The outer half of a steering shaft's slide passes 200 Nm from a two-flat steel bar, 18.4 by 12.9 mm, to a forged yoke. Counting from the lower mouth, the bar's tip comes to 104.5 mm at the shortest, and the yoke's collar, 34 mm outside with a hole cut to suit, runs from 97.5 mm to the fork's floor at 111.5 mm, where the two are joined for good. The bar has a groove in its round side, 4.6 mm wide and 1.8 mm deep, whose end lies 13 mm inside the mouth when travel must stop; a rubber cuff under a hose clamp of 32 mm at most covers the first 30 mm, and 30,000 are made a year.

Flats inside and out keep the wall even and let the yoke's hole locate the tube. The bore is 18.5 by 13 mm, 0.1 mm over the bar; the outside is 24.4 by 20 mm. The wall is then 2.95 mm at the round and 3.5 mm at the flats, and plain torsion gives 200,000 / (2 × 322 × 2.95) = 105 MPa. The bar also spreads the mouth, which is why cold-worked strength is wanted there.

Cold extrusion of 16MnCr5 gives that strength and the flats together, and the steel, left unhardened, can be welded. Broaching then sizes the open bore.

At 108.5 mm long, the tube sits 11 mm deep in the collar and leaves 3 mm for a weld at its end. A 4 mm dimple is pressed in 11 mm from the mouth, under the cuff. It reaches 1.45 mm into the groove and stops the pull-out.

The part in OpenSCAD (millimetres):

```openscad
// Tube. Cold extruded with its flats and then broached, not drawn over a mandrel

$fn = 96;

tube = [24.4, 20];
tube_chamfer = 0.5;
bore = [18.5, 13];
tube_l = 108.5;
dimple_at = 11;
dimple_d = 4;
dimple_h = 1.5;

staked = true;

r = tube[0] / 2;
c = tube_chamfer;
eps = 0.01;

module broach() {
    translate([0, 0, -eps])
        linear_extrude(tube_l + 2 * eps)
            intersection() {
                circle(d = bore[0]);
                square([2 * bore[0], bore[1]], center = true);
            }
}

module bar() {
    intersection() {
        rotate_extrude()
            polygon([
                [0, 0], [r - c, 0], [r, c],
                [r, tube_l - c], [r - c, tube_l], [0, tube_l]
            ]);
        cube([30, tube[1], 3 * tube_l], center = true);
    }
}

module dimple() {
    translate([bore[0] / 2 - dimple_h, 0, dimple_at])
        rotate([0, 90, 0])
            cylinder(d = dimple_d, h = dimple_h + 0.5);
}

module sink() {
    translate([r - dimple_h, 0, dimple_at])
        rotate([0, 90, 0])
            cylinder(d = dimple_d, h = dimple_h + eps);
}

difference() {
    union() {
        difference() {
            bar();
            broach();
        }
        // a dimple under the boot's cuff is pressed into the bar's groove, and stops the pull-out
        if (staked) dimple();
    }
    if (staked) sink();
}
```
